- Job: tie a front and a rear post together at mid-height, beside the paint tank of a rope-hung painting cradle. There is one on each side.
- Posts: 31.75 square steel tube with a 3 wall. Taking the front post's centre as zero, the rear post's centre is at 1,000. The rail's centreline joins both post centres.
- Load: on one side, a clamp 200 from zero holds 100 m of hanging supply cable, about 590 N, acting 34 beside the rail's centreline. The clamp needs a flat upright face.
- Room: the tank wall stands 28 from the centreline on the inner side. The outer side is open.
- Surroundings: rain and paint overspray.
- Quantity: 60 a year.

The gap between post faces is 1,000 − 31.75 = 968.25, and that is the rail's length, with both ends sawn square.

I use the posts' own section, 31.75 square with a 3 mm wall, in S235. The faces then lie flush with the posts, the ends weld without shaping, and the cable clamp gets its flat side. It leaves 12 to the tank wall.

The cable's 590 N acts 184 from the front post's face. Taken as a simply supported beam, the moment is 590 × 184 × 784/968 = 88 N m. The section modulus is about 2,840 mm³, so the stress is 31 MPa, far below the 235 yield. A thinner wall would carry it too, but this one welds easily to the posts.

There are no holes. The rail is powder coated with the finished frame.

The part in build123d (millimetres):

```python
"""Side rail."""

from build123d import *

LIGHT_TUBE = 31.75
TUBE_WALL = 3
TUBE_R = 4
DEPTH = 1000


def box_section(width, height, length, start=None, end=None, wall=TUBE_WALL):
    """Adds a length of rectangular tube along z, centred; or from z = 0 with its ends mitred by these angles."""
    with BuildSketch(mode=Mode.PRIVATE) as section:
        RectangleRounded(width, height, TUBE_R)
        RectangleRounded(width - 2 * wall, height - 2 * wall, TUBE_R - wall, mode=Mode.SUBTRACT)
    extrude(section.sketch, length / 2 if start is None else 2 * length, both=True)
    if start is not None:
        split(bisect_by=Plane(Rot(0, -start, 0)), keep=Keep.TOP)
        split(bisect_by=Plane(Pos(0, 0, length) * Rot(0, -end, 0)), keep=Keep.BOTTOM)


length = DEPTH - LIGHT_TUBE
side = LIGHT_TUBE
wall = TUBE_WALL

with BuildPart() as tube:
    box_section(side, side, length, wall=wall)

result = tube.part
```
